Between a motor housing's flat top and the hollow connector tower on it, a seal must keep out splashed coolant and oil to IP65. The tower's underside has a rebate 40 mm wide (x) and 0.8 mm deep, running through its whole 42 mm length (y); metal touches metal on both sides of it. The tower's room is 34 mm square. With the tower's centre as datum, the seal must leave free a socket flange of 23 x 6.7 mm at y = -13.2, and an M4 earth terminal with its screw at (-4, 10.5) and its tag reaching 9 mm toward +x, on a bare spot 10 mm across. A 3 mm pin ends flush with the housing at (15, 9.5). One for each motor makes 20,000 a year.

The rebate sets the squeeze: 1 mm of rubber in 0.8 mm of depth gives 20%, while the tower still stands on metal and stays earthed. NBR suits oil and coolant, and the flat outline is cut on a steel-rule die.

The sheet is 39.6 x 41.5 mm, slightly smaller than the rebate, so it does not creep under the metal contact. Its border lies under the tower's walls all round.

Instead of one large opening it has two close ones, which leaves a sheet that keeps its shape in the hand. A window of 23.4 x 7.2 mm fits round the socket's flange and places the gasket. A slot of 17 x 10 mm bares the earth spot and gives the terminal's tag room, so the terminal is screwed to metal and not to rubber. The sheet stays whole over the pin.

CAD program (FreeCAD, mm):

```python
"""Pedestal gasket. It is open round the power socket and the earth terminal, and covers the stator's pin."""

import FreeCAD as App
import Part
from FreeCAD import Vector

GASKET_T = 1
SHEET_T, SHEETS, STACK_AT = 0.5, 120, 31
STACK_L = SHEETS * SHEET_T
STACK_END = STACK_AT + STACK_L
OUTER_CHEEK = (24, 9.8)
BOARD_T = 1.6
RING_AT = STACK_END + OUTER_CHEEK[1]
TAIL = (2.4, 0.6)
WINDOW_L = 6.8
WINDOW_R = 2.2
WINDOW_AT = RING_AT + BOARD_T + TAIL[1] / 2
POWER_EARS = (23, 1.2)
POWER_AT = 89.5
TOWER_W = 40
FOOT_L = 42
EARTH = (-4, 79)
TAG_L = 9
EARTH_SPOT = (10, 0.3)


def rounded_plate(width, length, radius, y=0):
    plate = Part.makeBox(width, length, GASKET_T, Vector(-width / 2, y - length / 2, 0))
    corners = [e for e in plate.Edges if e.BoundBox.ZLength > GASKET_T / 2]
    return plate.makeFillet(radius, corners)


def slot(x, y, centres, width):
    x0, x1 = x - centres / 2, x + centres / 2
    r = width / 2
    wire = Part.Wire([
        Part.LineSegment(Vector(x0, y - r, 0), Vector(x1, y - r, 0)).toShape(),
        Part.Arc(Vector(x1, y - r, 0), Vector(x1 + r, y, 0), Vector(x1, y + r, 0)).toShape(),
        Part.LineSegment(Vector(x1, y + r, 0), Vector(x0, y + r, 0)).toShape(),
        Part.Arc(Vector(x0, y + r, 0), Vector(x0 - r, y, 0), Vector(x0, y - r, 0)).toShape(),
    ])
    return Part.Face(wire).extrude(Vector(0, 0, GASKET_T))


gasket = rounded_plate(TOWER_W - 0.4, FOOT_L - 0.5, 1)
gasket = gasket.cut(rounded_plate(POWER_EARS[0] + 0.4, WINDOW_L + 0.4, WINDOW_R, POWER_AT - WINDOW_AT))
gasket = gasket.cut(slot(EARTH[0] + TAG_L / 2 - 1, POWER_AT - EARTH[1], TAG_L - 2, EARTH_SPOT[0]))

result = gasket
Part.show(result)
```
